Twelve lithium pouch cells stand face to face in a drone's battery. Something has to fill each gap between neighbours.
- Each cell's face is 160 × 120 mm. Its top and bottom edges are bevelled by 1.5 mm.
- Cells are 10.5 mm thick and stand at 11.2 mm pitch, since their tabs pass through fixed slots in a circuit board.
- Cell thickness varies, and cells swell as they age and warm up. The part must give way to this and still keep them from rattling in flight.
- It must not press on a pouch's edges or seams.
- The stack is built up by hand.
- 1,100 a year.

The gap is 11.2 − 10.5 = 0.7 mm. A rigid sheet of that thickness would pass every error and all swelling on to the tabs. I use soft closed-cell foam, 1 mm thick when free. In place it is squeezed by 30%, so it still presses when a cell is thin and yields when one is thick.

The sheet is 154 × 114 mm, 3 mm inside the cell's outline all round. That keeps it off the bevelled edges and leaves the person stacking the cells some room for error, while it still supports 91% of the face. The gap fixes the squeeze, so it is the foam's softness that keeps the pressure on a pouch low; the large area keeps it even.

It is a flat sheet with 3 mm corner radii, cut by laser, so it needs no tool and has no wrong way round.

The model, in CadQuery:

```python
"""Cell spacer."""

import cadquery as cq

FOAM_T = 1
CELL = (10.5, 160, 120)

result = (
    cq.Workplane("XY")
    .rect(CELL[1] - 6, CELL[2] - 6)
    .extrude(FOAM_T)
    .edges("|Z")
    .fillet(3)
)
```
